Cables run lengthwise under the deck of a driverless vehicle and need a carrier that keeps them up and away from the wheel motors. The origin is the deck's underside, at the middle of the run.
- At both ends the bundle passes a cross member's face at x = ±310, through a grommet of 32 mm bore whose axis is 24 mm below the deck.
- Four M4 threads in the deck at x ±260, y ±33.5.
- Room: 44 mm to either side, 60 mm down. Fitted later, a wheel motor crosses below at x ±30, its top 82 mm under the deck, and the card reader's bracket covers x = -285 to -205 from below.
- Cables leave downward near x = -190, 0 and 190, up to four of 8 mm at each place.
- Fitted from below with the base on its back; cables must be replaceable.
- 300 a year, indoors.

An open channel closed by the deck itself needs only one sheet piece. I fold it as a hat from 1.5 mm galvanised sheet, which needs no coating afterwards.

Inside, it is 46 mm wide and 40.5 mm deep. Its floor then lies just under the bottom of the grommets' bore, which is 40 mm below the deck, and the bundle runs straight through. Two 16 mm lips carry the screws; over them the duct measures 81 mm, inside the 88 available. The length of 580 drops in between the cross members with 20 mm free at each end.

Three round-ended slots of 70 x 28 in the floor let the cables out, with room for four side by side. On bare cut sheet the cables to the swinging wheel motors could chafe through. So the channel is deburred all over, and before any cable goes in, each slot is lined with 172 mm of flexible grommet edging for 1.5 mm sheet; at 2 mm thick it leaves 66 x 24 mm, still enough for four cables of 8 mm. A cable is changed with the channel in place: freed at both ends, it is drawn out lengthwise, plug first, and pulls in a cord for the next one. The channel itself, on its four M4 screws, comes out only after the card reader's bracket, which covers two of them, and the drive unit, whose motor lies 40 mm under its floor.

The part in build123d (millimetres):

```python
"""Duct."""

from build123d import *

SKIN_T = 1.5
DUCT_L = 580
DUCT_W = 49
DUCT_H = 42
DUCT_LIP = 16
DUCT_SCREWS = [(x, side * (DUCT_W + DUCT_LIP + 2) / 2) for x in (-260, 260) for side in (-1, 1)]
DUCT_EXITS, DUCT_EXIT = (-190, 0, 190), (70, 28)  # deburred, then lined with grommet edging, 2 thick
CLEAR = {3: 3.4, 4: 4.5, 5: 5.5, 6: 6.6, 8: 9, 10: 11}  # ISO 273 medium
X, Y, Z = Vector(1, 0, 0), Vector(0, 1, 0), Vector(0, 0, 1)
DOWN = (Align.CENTER, Align.CENTER, Align.MAX)


def aim(at, z=Z, x=None):
    """A place at a point, with its Z axis along z."""
    z = Vector(z)
    return Location(Plane(at, x or (Y if abs(z.X) > 0.9 else X), z))


def level(points, z=0):
    return [(x, y, z) for x, y in points]


def holes(d, points, out, depth):
    """Plain holes, or threads that go through, from a face that looks along out."""
    with Locations(*[aim(p, out) for p in points]):
        Cylinder(d / 2, depth, align=DOWN, mode=Mode.SUBTRACT)


def bent(line, t, radii=None):
    """Section of a bent sheet. The metal lies left of the line; the inside radii are one thickness unless given."""
    line = [Vector(p) for p in line]
    runs = [(b - a).normalized() for a, b in zip(line, line[1:])]
    lefts = [Z.cross(run) for run in runs]
    far = [p + (a + b) * t / (1 + a.dot(b)) for p, a, b in zip(line, lefts[:1] + lefts, lefts + lefts[-1:])]
    with BuildSketch() as section:
        Polygon(*line, *far[::-1], align=None)
        for k, r in enumerate(radii or [t] * (len(line) - 2), 1):
            inside, outside = (far[k], line[k]) if runs[k - 1].cross(runs[k]).Z > 0 else (line[k], far[k])
            fillet(section.vertices().sort_by_distance(inside)[0], r)
            fillet(section.vertices().sort_by_distance(outside)[0], r + t)
    return section.sketch


def hat(width, depth, lip, t):
    """Section of a channel that hangs by its two lips under y = 0."""
    half = width / 2
    return bent([(-half - lip, -t), (-half, -t), (-half, -depth), (half, -depth), (half, -t), (half + lip, -t)], t)


with BuildPart() as duct:
    with BuildSketch(Plane.YZ):
        add(hat(DUCT_W, DUCT_H, DUCT_LIP, SKIN_T))
    extrude(amount=DUCT_L / 2, both=True)
    with BuildSketch(Plane.XY.offset(-DUCT_H)):
        with Locations(*[(x, 0) for x in DUCT_EXITS]):
            SlotOverall(*DUCT_EXIT)
    extrude(amount=SKIN_T, mode=Mode.SUBTRACT)
    holes(CLEAR[4], level(DUCT_SCREWS), Z, SKIN_T)

result = duct.part
```
